A cover closes the electronics end of a robot's shoulder joints. Hirers bump it against doors and cartons, and a helper must get it off quickly to release the brake.

Datum: joint axis z, x toward the neck.
- Four posts with M3 threads end at z = 83.1, at (±46, ±46). They carry a circuit board and must not take side knocks.
- Housing: bore radius 70, outside 74; its edge sweeps through z = 25, 62 and 82 at x = -74, 0 and 74.
- A soft gasket lies on that edge and must be pressed to 2.0 mm. Its visible band, 1.8 mm thick at the foot, reaches up to z = 50, 71 and 85.
- Cables need free room up to z = 88 within 45 mm of the axis.
- Stay within radius 75 and z = 110. No sharp edges toward people.
- 600 a year; IP54 with the gasket.

PC-ABS is tough enough for knocks, and 600 a year carry a simple mould. All features draw along the axis: the outside leans by 1.5°, the skirt by 0.6°.

The top is 2.5 mm thick and ends at z = 97, with a rounded edge of 9 mm for people's sake. The ceiling inside stands at about 93 mm, clear of the cables.

A skirt, 1.8 mm thick at the back and more toward the neck, runs down behind the gasket's band and ends 2 mm above the housing's edge, so it presses the gasket evenly along the sweep.

Screws alone would pass a side knock to the posts. Four ribs therefore reach 4 mm past the edge into the housing's bore, with 0.2 mm of play at that edge, so that the casting takes the blow. They are 1.2 mm thick at the tip, but draft thickens them to 1.6 mm near the neck and 2.3 mm farther back, where they meet the 2.5 mm top. The back pair will therefore leave faint sink marks.

In plain 3.4 mm holes the screws would have only 0.2 mm of room, and would load the posts before the ribs touch. The holes are therefore 4 mm wide, which gives 0.5 mm. The back pair stands at 125° and 235°, where it ends 2 mm above the circuit board. A knock from the neck's side comes 55° off these ribs, the widest angle there is, and they touch after 0.2 / cos 55° = 0.35 mm, so the posts bend no further. At 112° and 248° it would take 0.2 / cos 68° = 0.53 mm, more than the screws' room. Less play could jam the cap: when both warm by 30 °C it grows about 0.1 mm more than the casting at this radius, and the moulding varies by as much. A cap moulded 0.1 mm small moves 0.3 / cos 55° = 0.52 mm, and the posts take the last 0.02 mm.

The back pair joins the skirt to within 0.1 mm of its lower end. A higher slot there, only 0.3 mm wide, would need a steel fin that breaks in the mould.

Four notches, 7.5 mm wide, sink the M3 heads below the top. Where they cut the flat top, the rounded edge and the side, they would leave square edges that people can touch, so a radius of 0.5 mm runs all round each notch. It is no larger because only 0.6 mm of flat is left at the notches' inner ends. Four screws free the cap.

The model is in CadQuery.

```python
"""Large cap."""

import cadquery as cq
from math import cos, radians, sin, sqrt, tan

JOINT_GAP = 0.5
CAP_HOLE, CAP_EDGE = 4, 0.5  # the screws' holes, wide enough for the ribs to touch first, and the radius of the notches' edges
HOUSING_WALL = 4
PLATE_FLANGE = 3
PLATE_SPIGOT = 2
BOARD = 1.6
CAP_WALL, CAP_DRAFT, CAP_DISH, CAP_STEP, CAP_NOTCH = 2.5, 1.5, 1, (2.5, 1.8), 7.5
SKIRT, CAP_RIB, DRAFT = 1.8, (1.2, 4, 4), tan(radians(0.6))  # a rib's thickness, depth and reach into the housing
GASKET_WALL = 1.8
GASKET_FOOT = 2

# The joint's axis is z, with the output at -z and the cap at +z; its neck points to +x at z = 0.
RADIUS = 74
MOUTH = -80  # z of the housing's open end
SEAM = (25, 62, 82)  # z of the gasket's lower edge at the back, the side and over the neck
RIM = (50, 71, 85)  # the same of its upper edge
TOP = 97
CROWN = 9  # radius of the cap's edge
POST_ANGLES = (45, 135, 225, 315)
RIB_ANGLES = (25, 125, 235, 335)
SPIGOT_LENGTH = 15
FLANGE = 11  # thickness of the output flange
GEAR_FRONT, GEAR_DEPTH = 25, 32.5
STACK, END_WINDING = 25, 6
RATCHET = 3
STANDOFF = 12
POST = 45

FLANGE_END = MOUTH - JOINT_GAP - SPIGOT_LENGTH
GEAR_END = FLANGE_END + FLANGE + GEAR_FRONT + GEAR_DEPTH
STACK_TOP = GEAR_END + 2 + END_WINDING + STACK
RATCHET_TOP = STACK_TOP + END_WINDING + 1 + RATCHET
PLATE_TOP = RATCHET_TOP + 3.5 + PLATE_SPIGOT + PLATE_FLANGE
POST_TOP = PLATE_TOP + STANDOFF + BOARD + POST
POST_RADIUS = RADIUS - 9


def polar(r, angle):
    return r * cos(radians(angle)), r * sin(radians(angle))


def rise(heights, x):
    """Height of a seam, which sweeps up from the back of the barrel to the top of its neck."""
    back, side, front = heights
    return side + (front - back) / 2 * x / RADIUS + ((front + back) / 2 - side) * (x / RADIUS) ** 2


def above(heights, lift=0):
    """All that lies over a seam."""
    side, reach = heights[1] + lift, RADIUS + 25
    ends = [(x, rise(heights, x) + lift) for x in (-reach, reach)]
    return (
        cq.Workplane("XZ")
        .bezier([ends[0], (0, 2 * side - (ends[0][1] + ends[1][1]) / 2), ends[1]])
        .lineTo(reach, TOP + 30)
        .lineTo(-reach, TOP + 30)
        .close()
        .extrude(reach, both=True)
    )


def skirt_radius(z):
    return RADIUS - GASKET_WALL + (z - SEAM[0]) * DRAFT


def cap_skirt():
    """The cap runs on down behind the gasket, and stands on the gasket's foot."""
    low, top = SEAM[0] - 5, RIM[2] + 0.5
    return (
        cq.Workplane("XZ")
        .polyline([(0, low), (skirt_radius(low), low), (skirt_radius(top), top), (0, top)])
        .close()
        .revolve(360, (0, 0, 0), (0, 1, 0))
        .rotate((0, 0, 0), (0, 0, 1), 90)
        .intersect(above(SEAM, GASKET_FOOT))
    )


def cap_dome(wall):
    """The cap's outside, or with a wall the room in it: a drafted barrel with a round edge, and a bevel down to a slightly crowned face."""
    low, top = SEAM[0] - 8, TOP - wall

    def side(z):
        if wall:
            return RADIUS - GASKET_WALL - SKIRT - (z - SEAM[0]) * DRAFT
        return RADIUS - (z - RIM[0]) * tan(radians(CAP_DRAFT))

    dish = POST_RADIUS - CAP_NOTCH / 2 - 1
    run, drop = dish - CAP_STEP[0], CAP_STEP[1] - CAP_DISH
    bow = (run**2 + drop**2) / (2 * drop)  # radius of the crowned face, which is level at the axis
    return (
        cq.Workplane("XZ")
        .moveTo(0, top - CAP_DISH)
        .threePointArc(
            (run / 2, top - CAP_DISH - bow + sqrt(bow**2 - (run / 2) ** 2)),
            (run, top - CAP_STEP[1]),
        )
        .lineTo(dish, top)
        .lineTo(side(top), top)
        .lineTo(side(low), low)
        .lineTo(0, low)
        .close()
        .revolve(360, (0, 0, 0), (0, 1, 0))
        .edges(">Z")
        .edges(cq.selectors.RadiusNthSelector(-1))
        .fillet(CROWN - wall)
    )


def cap_notches(wall):
    """The screws' notches in the cap's edge, or with a wall the bosses round them."""
    width = CAP_NOTCH + 1.4 * wall
    notches = (
        cq.Workplane("XY")
        .workplane(offset=POST_TOP + CAP_WALL - wall)
        .polarArray(POST_RADIUS + 8, POST_ANGLES[0], 360, len(POST_ANGLES))
        .slot2D(16 + width, width)
        .extrude(16, taper=-2)
    )
    if not wall:
        notches = notches.edges("<Z").fillet(CAP_EDGE)  # clear of the screws' heads
    return notches


def cap_holes():
    return (
        cq.Workplane("XY")
        .workplane(offset=POST_TOP + CAP_WALL)
        .pushPoints([polar(POST_RADIUS, a) for a in POST_ANGLES])
        .circle(CAP_HOLE / 2)
        .extrude(2 * CAP_WALL, both=True)
    )


def cap_outside():
    """The notches' edges are round for people's sake: each blend starts at a notch's inner end and runs on all round it."""
    ends = [(*polar(POST_RADIUS - CAP_NOTCH / 2, a), TOP) for a in POST_ANGLES]
    outside = cap_dome(0).cut(cap_notches(0))
    edges = [outside.edges(cq.selectors.NearestToPointSelector(end)).val() for end in ends]
    return outside.newObject(edges).fillet(CAP_EDGE)


def cap_room():
    return cap_dome(CAP_WALL).cut(cap_notches(CAP_WALL))


def cap_ribs():
    """They reach into the housing's bore, which so takes a knock on the cap."""
    thick, depth, reach = CAP_RIB
    r = RADIUS - HOUSING_WALL - 0.14  # as the ribs lean, their play is 0.2 at the housing's edge
    top, ribs = TOP - CAP_WALL + 0.5, []
    for angle in RIB_ANGLES:
        seam = rise(SEAM, polar(r, angle)[0])
        low, step, root = seam - reach, seam + GASKET_FOOT + 1.5, thick / 2 + (top - seam + reach) * DRAFT
        # joins the rib to the skirt, down to 0.1 above the skirt's end
        joint = (
            cq.Workplane("XZ")
            .polyline([(r - 1, seam), (r + 1, seam), (r + 1, step), (r - 1, step)])
            .close()
            .extrude(2 * root, both=True)
            .intersect(above(SEAM, GASKET_FOOT + 0.1).rotate((0, 0, 0), (0, 0, 1), -angle))
        )
        blade = (
            cq.Workplane("XZ")
            .polyline([
                (r - depth, low), (r - 0.8, low), (r - 0.1, low + 1.5), (r, step), (r + 1, step), (r + 1, TOP - CROWN),
                (r - 0.5, top - 1.3), (r - depth, top), (r - depth - 1, top),
            ])
            .close()
            .extrude(2 * root, both=True)
        )
        taper = (
            cq.Workplane("YZ")
            .polyline([(-thick / 2, low - 1), (thick / 2, low - 1), (root, top + 1), (-root, top + 1)])
            .close()
            .extrude(RADIUS)
        )
        ribs.append(joint.union(blade).intersect(taper).rotate((0, 0, 0), (0, 0, 1), angle))
    return ribs


cap = (
    cap_outside()
    .intersect(above(RIM))
    .union(cap_skirt())
    .cut(cap_room())
    .cut(cap_holes())
)
for rib in cap_ribs():
    cap = cap.union(rib)

result = cap
```
